This closes the front half of a low vehicle's top over the electronics. It must slide off forward beneath a load plate at z = 262. A rear cover has the same outer shape; 2,000 of each a year.

Datum: ground midway between the drive wheels, y rearward.
- Posts: (±245, −235), tops at z = 228, M6.
- Side retainers: 18 mm, at y = −106, z = 196.
- Side band: inside 646 wide, nose y = −460, corners R118. Upper edge z = 199, dropping to 182 between y = −124 and the axle.
- Front fascias: top z = 204. Hood: 170 wide, back at y = −426, top z = 225.
- Wheel arches: tunnel top z = 187 at the axle; an outer flange of radius 120 about z = 90 hides what lies behind.
- A lifting guard, radius 155, rises on the centre. On uneven ground it leans up to 6.7 toward this cover at the deck's height.
- Under the load plate, with the lift down: its adapter, radius 190 on the centre, underside z = 250; bolt heads farther out, down to z = 254.
- The rear cover's edge, y = 5, swings 8 nearer.

Both covers share one outer shape, so one vacuum-forming tool can make them from 3 mm ABS sheet, and the router cuts what differs. The walls lean about 3° to leave the tool. A trough around a raised deck stiffens the large flat top, which lies on the posts at z = 228.

The centre opening has a radius of 163, 8 mm outside the guard; 1.3 mm remain when the guard leans forward. It is a half circle, open at the seam, so the cover can slide forward with the load plate in place. It first rises 12, which takes the trough 2.5 mm over the hood and leaves 7.5 mm under the adapter. After 150 forward it is clear of the adapter and rises 9 more, so that its lowest edge, then at z = 201, passes over the band. The seam edge is at y = −5, and 2 mm remain when the other cover swings in.

Along the band the lower edge tucks 5 mm behind it. Where the band drops, the wall reaches down to z = 180. Beside the axle it is cut up to 196, clear of the arch's tunnel and hidden by its flange. The cut-outs leave 0.5 mm above the fascias and 1 mm round the hood.

The part in CadQuery (millimetres):

```python
"""Front cover."""

import math
import cadquery as cq

HALF, NOSE, CORNER = 325, 462, 120
BOW = 20  # degrees that each half of a bowed end turns
LAND = 4  # straight between bow and corner, where the rolls that bend the side band change radius
BOTH = (1, -1)
COVER_T = 2.5
COVER_SIDE = [(180, 322.5, 459.5, 117.5), (206, 321.2, 458.2, 116.2), (224, 313, 430, 95)]
COVER_SIDE_IN = [(180, 320, 457, 115), (204.8, 318.8, 455.8, 113.8), (221.5, 311.4, 429.3, 94.2)]
COVER_TROUGH = [(218, 299, 412, 81), (224, 305, 418, 87)]
COVER_TROUGH_IN = [(215.5, 300.1, 413.1, 82.1), (221.5, 306.1, 419.1, 88.1)]
COVER_DECK = [(218, 283, 363, 118), (230.5, 275, 355, 110)]
COVER_DECK_IN = [(215.5, 281.6, 361.6, 116.6), (228, 273.6, 353.6, 108.6)]
COVER_ROUND, COVER_RIDGE = 8, 5.5
SEAM = 10  # between the two covers; the hinge closes it by 8
COVER_OPENING_R = 163
COVER_WHEEL_CUT = (50, 196)  # hidden behind the arch: length, height
COVER_LAP = (145, 194)  # from that far from the axle its edge lies just behind the band's, so it comes off with the lift down
CUP_Y, CUP_Z, CUP_HOLE_D = 106, 196, 19
FASCIA_TOP = 204
FASCIA_END = 320
HOOD_HALF = 85
HOOD_DEPTH = 36
HOOD_BACK_Y = HOOD_DEPTH - NOSE
PLATE_TOP = 270
POST_X = 245
POST_Y = 235


def polar(r, angle):
    return r * math.cos(math.radians(angle)), r * math.sin(math.radians(angle))


def bow_radius(half=HALF, corner=CORNER):
    return corner + (half - corner - polar(LAND, BOW)[0]) / polar(1, BOW)[1]


def outline(z, half, nose, corner):
    """The plan of the body at height z."""
    bow, (cos, sin) = bow_radius(half, corner), polar(1, BOW)
    ax, ay = bow * sin, nose - bow * (1 - cos)
    bx, by = ax + LAND * cos, ay - LAND * sin
    side = by - corner * cos
    return (
        cq.Workplane("XY", origin=(0, 0, z))
        .moveTo(-ax, -ay)
        .threePointArc((0, -nose), (ax, -ay))
        .lineTo(bx, -by)
        .tangentArcPoint((half, -side), relative=False)
        .lineTo(half, side)
        .tangentArcPoint((bx, by), relative=False)
        .lineTo(ax, ay)
        .threePointArc((0, nose), (-ax, ay))
        .lineTo(-bx, by)
        .tangentArcPoint((-half, side), relative=False)
        .lineTo(-half, -side)
        .tangentArcPoint((-bx, -by), relative=False)
        .close()
        .val()
    )


def on_skin(girth, inset=0):
    """The point of the plan at girth from the nose (toward +x), set in from the skin by inset."""
    bow, way = bow_radius(), math.copysign(1, girth)
    turn, radius, x, y = abs(girth) / bow, bow, 0, bow - NOSE
    if turn > math.radians(BOW):
        cos, sin = polar(1, BOW)
        turn = math.radians(BOW) + (abs(girth) - bow * math.radians(BOW) - LAND) / CORNER
        radius, x, y = CORNER, way * (HALF - CORNER), bow - NOSE - (bow - CORNER) * cos + LAND * sin
    return x + way * math.sin(turn) * (radius - inset), y - math.cos(turn) * (radius - inset)


def sector(start, end):
    """A fan across the skin between two girths."""
    stops = [start + (end - start) * k / 6 for k in range(7)]
    return [on_skin(g, -40) for g in stops] + [on_skin(g, 70) for g in stops[::-1]]


def loft(rows):
    return cq.Workplane(obj=cq.Solid.makeLoft([outline(*row) for row in rows], True))


def round_outlines(body, rows, radii):
    """Fillet the edges that lie on the last two outlines."""
    for row, radius in zip(rows[-2:], radii):
        line = outline(*row)

        def on_line(edge):
            middle = edge.positionAt(0.5)
            return abs(middle.z - row[0]) < 0.01 and line.distance(cq.Vertex.makeVertex(*middle.toTuple())) < 0.01

        body = body.edges().filter(on_line).fillet(radius)
    return body


def cover_body(side, trough, deck, under=0):
    """The whole top as a solid: skirt, shoulder, rim, trough and raised deck. under is its depth below the outer face."""
    shoulder, step = [COVER_ROUND - under] * 2, [COVER_T + under, COVER_RIDGE - under]
    body = round_outlines(loft(side), side, shoulder)
    body = round_outlines(body.cut(loft(trough)), trough, step)
    return round_outlines(body.union(loft(deck)), deck, step)


def cover_room():
    return cover_body(COVER_SIDE_IN, COVER_TROUGH_IN, COVER_DECK_IN, COVER_T)


def cover_shell():
    """What both covers share: one forming tool, and most of the trimming."""
    behind = cq.Workplane("XY", origin=(0, -SEAM / 2, 0)).box(
        3 * HALF, 2 * NOSE, PLATE_TOP, centered=(True, False, False)
    )
    opening = cq.Workplane("XY").circle(COVER_OPENING_R).extrude(PLATE_TOP)
    wheel_cut = cq.Workplane("XY").box(
        3 * HALF, 2 * COVER_WHEEL_CUT[0], COVER_WHEEL_CUT[1], centered=(True, True, False)
    )
    lap = cq.Workplane("XY", origin=(0, -COVER_LAP[0] - NOSE, 0)).box(
        3 * HALF, NOSE, COVER_LAP[1], centered=(True, False, False)
    )
    posts = cq.Workplane("XY").pushPoints([(i * POST_X, -POST_Y) for i in BOTH]).circle(3.5).extrude(PLATE_TOP)
    cups = cq.Workplane("YZ").center(-CUP_Y, CUP_Z).circle(CUP_HOLE_D / 2).extrude(1.5 * HALF, both=True)
    return (
        cover_body(COVER_SIDE, COVER_TROUGH, COVER_DECK)
        .cut(cover_room())
        .cut(behind)
        .cut(opening)
        .cut(wheel_cut)
        .cut(lap)
        .cut(posts)
        .cut(cups)
    )


fascia = (
    cq.Workplane("XY", origin=(0, 0, FASCIA_TOP + 0.5))
    .polyline(sector(-FASCIA_END - 1, FASCIA_END + 1))
    .close()
    .extrude(-30)
)
hood = (
    cq.Workplane("XY", origin=(0, HOOD_BACK_Y + 1 - 60, 0))
    .box(2 * HOOD_HALF + 2, 60, PLATE_TOP, centered=(True, False, False))
    .edges("|Z")
    .fillet(3.5)
)

result = cover_shell().cut(fascia).cut(hood)
```
